Two gripper jaws run side by side in this housing, 2.1 mm each way from the middle, on crossed 2 mm rollers whose rows lie at y ±6.4 and z 3.3 and 8.7 (from the centre of the underside; x is the travel); each jaw bar is 28.6 long and 11 high, with its back at y ±6.2, and a row can press on its wall with 560 N. At z 17.5 a 32 x 22 cylinder block is joined by M3 screws at (-8.5, -6.5) and (8.5, 6.5) and 2 mm dowels at (-5.5, -8.7) and (5.5, 8.7), a closure hangs two ears 5 x 3 and 1.2 deep at y ±7.2, and a 5 mm rod comes down the centre in a bush 8 across and 4 long. Plates on the jaw ends reach out to y ±6.85 at z 6, the rear takes M4 screws with 6 mm sleeves 25 apart, M3 screws pass through from the front, a type plate 16.9 x 6 and 0.25 thick is glued into the front at z 13.2, and 6,000 light housings are needed a year.

Rollers need hard tracks, and the shape is full of pockets, so I have it metal injection moulded in 16MnCr5. Seats and threads are milled soft; the tracks are case-hardened to about 60 HRC and ground.

The slot is 13.2 mm wide and 11.2 high, which clears the jaws' backs by 0.4 mm and their tops by 0.2. That leaves walls of 4.4 mm and a 6.3 mm roof, thick enough for the side-mounting holes at z 13.8.

Four pockets in each long side, 2.2 mm deep, save about 6 g. Only 0.9 mm stays behind the track tips, so the ribs carry the wall: 560 x 5.4 / 17.3 = 175 MPa.

Each track has a grinding relief at its tip and flares by 0.3 mm over its last 1.2 mm, to lead the rollers in. Short grooves between the tracks give the end plates room. Two further pockets in the top even out the moulded roof.

The part in CadQuery (millimetres):

```python
"""Guide housing."""

import math
import cadquery as cq

WIDTH = 32
DEPTH = 22
HOUSING_H = 17.5
EDGE = 0.3                      # broken edges
DRAFT = 0.5                     # degrees, on moulded steel
PITCH = {2: 0.4, 2.5: 0.45, 3: 0.5, 4: 0.7}
MOUNT_XS = (-12.5, 12.5)
MOUNT_THREAD = 4
MOUNT_THREAD_DEPTH = 8.5        # from the face
SLEEVE_D = 6
SLEEVE_DEPTH = 2.5
CROSS_HOLE_D = 3.3              # passes an M3 screw from the front
CROSS_HOLE_Z = 13.8
JOIN_AT = [(-8.5, -6.5), (8.5, 6.5)]
JOIN_THREAD = 3
JOIN_THREAD_DEPTH = 4.2
DOWEL_AT = [(-5.5, -8.7), (5.5, 8.7)]
DOWEL_D = 2
DOWEL_DRILL = 1.9
DOWEL_REAMED = 3.5
DOWEL_DRILLED = 4.2
POCKETS = 4                     # on the front, and alike on the rear
POCKET_PITCH = 7.5
POCKET_W = 5.3
POCKET_H = 9.4
POCKET_DEPTH = 2.2
POCKET_R = 1.3
POCKET_FLOOR_R = 0.4
POCKET_DRAFT = 3
RIB_CHAMFER = 1
RECESS_L = 17.6
RECESS_W = 6.8
RECESS_DEPTH = 0.4
RECESS_Z = 13.2
RECESS_DRAFT = 15
SLOT_H = 11.2
SLOT_LEAD = 0.4                 # on the slot's mouth and the jaws' backs
ROOT_R = 0.5                    # in the corners of hardened pieces
CORING_AT = [(7.4, -2.5), (-7.4, 2.5)]  # evens out the moulded roof
CORING_SIZE = (4, 11.8)
CORING_DEPTH = 4.3
CORING_R = 1.5
BUSH_D = 8                      # the bush is sold s7, for a press fit in H7
BUSH_L = 4
BUSH_SEAT = BUSH_L + 0.1
ROD_HOLE_D = 6
TRACK_Z = 6                     # midway between the two tracks of each wall
ROW_OFFSET = 2.7
TRACK_PITCH = 6.4
TRACK_GAP = 0.4
SLOT_W = 2 * TRACK_PITCH + TRACK_GAP
OUTER_ZS = (TRACK_Z - ROW_OFFSET, TRACK_Z + ROW_OFFSET)
JAW_TRACKS = [(-TRACK_PITCH, z) for z in OUTER_ZS]      # y, z
WALL_TRACKS = JAW_TRACKS + [(-y, z) for y, z in JAW_TRACKS]
TRACK_LEAD = (0.3, 1.2)         # each flank falls away toward the ends of a track: deep, long
RELIEF_W = 0.5                  # grinding relief along each tip
RELIEF_DEPTH = 1.5
ROLLER_D = 2
NOSE_ROOT = 1.4
NOSE_GROOVE = (0.5, 4.6)        # deep, and long from each end of the housing
EAR_W = 5                       # two ears hang in pockets of the housing and reach under the block
EAR_YS = (5.7, 8.7)
EAR_R = 1.2                     # on all four corners, clear of the pocket's round ones
EAR_PLAY = 0.2
SMALL_EDGE = 0.15


def tap_drill(thread):
    return round(thread - PITCH[thread], 2)


def drill_depth(thread, depth):
    """A blind thread's core hole runs on by two pitches."""
    return round(depth + 2 * PITCH[thread], 1)


def hole(*steps, lead=0.0, point=False):
    """The room of a stepped hole that goes down from z = 0; each step is (diameter, depth)."""
    outline, top = [(0, 0), (steps[0][0] / 2 + lead, 0)], lead
    for d, depth in steps:
        outline += [(d / 2, -top), (d / 2, -depth)] if top else [(d / 2, -depth)]
        top = depth
    outline.append((0, -top - point * steps[-1][0] / 2 * math.tan(math.radians(20))))
    return cq.Workplane("XZ").polyline(outline).close().revolve(360, (0, 0, 0), (0, 1, 0))


def tapped(thread, depth):
    return hole((thread, depth), (tap_drill(thread), drill_depth(thread, depth)), lead=SMALL_EDGE, point=True)


def dowel_hole(reamed):
    return hole((reamed, DOWEL_REAMED), (DOWEL_DRILL, DOWEL_DRILLED), lead=EDGE, point=True)


def at_points(workplane, tool):
    """The tool, set at each point of the workplane."""
    shape = tool.val()
    return workplane.eachpoint(lambda loc: shape.moved(loc), True)


def rounded_rect(width, height, radius):
    return cq.Sketch().rect(width, height).vertices().fillet(radius)


def tracks(places):
    """The room between two facing V tracks at each (y, z), with the reliefs."""
    return (
        cq.Workplane("YZ")
        .pushPoints(places)
        .polygon(4, ROLLER_D * math.sqrt(2))
        .extrude(WIDTH, both=True)
        .pushPoints(places)
        .rect(2 * RELIEF_DEPTH, RELIEF_W)
        .extrude(WIDTH, both=True)
    )


def track_leads(places, end):
    """The funnels at both ends of those tracks, which end at x = +-end."""
    deep, long = TRACK_LEAD
    return (
        cq.Workplane("YZ", origin=(end, 0, 0))
        .pushPoints(places)
        .polygon(4, (ROLLER_D + 2 * deep) * math.sqrt(2))
        .extrude(-2 * long, taper=math.degrees(math.atan(deep / long)))
        .mirror("YZ", union=True)
    )


def rib_pockets():
    """The pockets between the ribs of the front and the rear, open at the underside."""
    mouth = (
        cq.Workplane("XZ", origin=(0, -DEPTH / 2, 0))
        .placeSketch(rounded_rect(POCKET_W + 2 * SMALL_EDGE, 2 * (POCKET_H + SMALL_EDGE), POCKET_R + SMALL_EDGE))
        .extrude(-EDGE, taper=45)
    )
    pocket = (
        cq.Workplane("XZ", origin=(0, -DEPTH / 2, 0))
        .placeSketch(rounded_rect(POCKET_W, 2 * POCKET_H, POCKET_R))
        .extrude(-POCKET_DEPTH, taper=POCKET_DRAFT)
        .faces(">Y").edges().fillet(POCKET_FLOOR_R)
        .union(mouth)
        .mirror("XZ", union=True)
    )
    return at_points(cq.Workplane("XY").rarray(POCKET_PITCH, 1, POCKETS, 1), pocket)


def housing_blank():
    """The housing's moulded outside."""
    recess = (
        cq.Workplane("XZ", origin=(0, -DEPTH / 2, 0))
        .pushPoints([(0, RECESS_Z)])
        .slot2D(RECESS_L, RECESS_W)
        .extrude(-RECESS_DEPTH, taper=RECESS_DRAFT)
    )
    coring = (
        cq.Workplane("XY", origin=(0, 0, HOUSING_H))
        .pushPoints(CORING_AT)
        .placeSketch(rounded_rect(*CORING_SIZE, CORING_R))
        .extrude(-CORING_DEPTH, taper=2 * DRAFT)
        .faces("<Z").edges().fillet(ROOT_R)
    )
    # pockets for the closure's ears
    ear_pockets = (
        cq.Workplane("XY", origin=(0, 0, HOUSING_H))
        .rarray(1, sum(EAR_YS), 1, 2)
        .placeSketch(rounded_rect(EAR_W + 2 * EAR_PLAY, EAR_YS[1] - EAR_YS[0] + 2 * EAR_PLAY, EAR_R - EAR_PLAY))
        .extrude(-CORING_DEPTH, taper=2 * DRAFT)
        .faces("<Z").edges().fillet(ROOT_R)
    )
    return (
        cq.Workplane("XY")
        .box(WIDTH, DEPTH, HOUSING_H, centered=(True, True, False))
        .edges("|X and <Z").chamfer(RIB_CHAMFER)
        .edges("|X and >Z").chamfer(EDGE)
        .faces("|X").edges().chamfer(SMALL_EDGE)
        .cut(rib_pockets())
        .cut(recess)
        .cut(coring)
        .cut(ear_pockets)
    )


def nose_grooves():
    """Room in both walls, from both ends, for the noses of the end plates."""
    deep, long = NOSE_GROOVE
    return (
        cq.Workplane("YZ", origin=(WIDTH / 2, 0, TRACK_Z))
        .placeSketch(rounded_rect(SLOT_W + 2 * deep, NOSE_ROOT, EDGE))
        .extrude(-long, taper=DRAFT)
        .mirror("YZ", union=True)
    )


top = cq.Workplane("XY", origin=(0, 0, HOUSING_H))
front = cq.Workplane("XZ", origin=(0, -DEPTH / 2, 0))
rear = cq.Workplane(cq.Plane(origin=(0, DEPTH / 2, 0), xDir=(-1, 0, 0), normal=(0, 1, 0)))

# slot for both jaws, with two tracks in each wall
slot = (
    cq.Workplane("YZ")
    .placeSketch(rounded_rect(SLOT_W, 2 * SLOT_H, ROOT_R))
    .extrude(WIDTH, both=True)
    .pushPoints([(-SLOT_W / 2, 0), (SLOT_W / 2, 0)])
    .polygon(4, 2 * SLOT_LEAD)
    .extrude(WIDTH, both=True)
)
housing = (
    housing_blank()
    .cut(slot)
    .cut(tracks(WALL_TRACKS))
    .cut(track_leads(WALL_TRACKS, WIDTH / 2))
    .cut(nose_grooves())
)

# seat of the rod's bush, and the joint with the block
bush_seat = hole((BUSH_D, BUSH_SEAT), (ROD_HOLE_D, HOUSING_H - SLOT_H), lead=EDGE)
housing = (
    housing
    .cut(bush_seat.translate((0, 0, HOUSING_H)))
    .cut(at_points(top.pushPoints(JOIN_AT), tapped(JOIN_THREAD, JOIN_THREAD_DEPTH)))
    .cut(at_points(top.pushPoints(DOWEL_AT), dowel_hole(DOWEL_D)))
)

# side mounting
mounts = [(x, CROSS_HOLE_Z) for x in MOUNT_XS]
cross_hole = hole((CROSS_HOLE_D, DEPTH), lead=SMALL_EDGE)
mount_hole = hole((SLEEVE_D, SLEEVE_DEPTH), (MOUNT_THREAD, MOUNT_THREAD_DEPTH))
housing = (
    housing
    .cut(at_points(front.pushPoints(mounts), cross_hole))
    .cut(at_points(rear.pushPoints(mounts), mount_hole))
)

result = housing
```
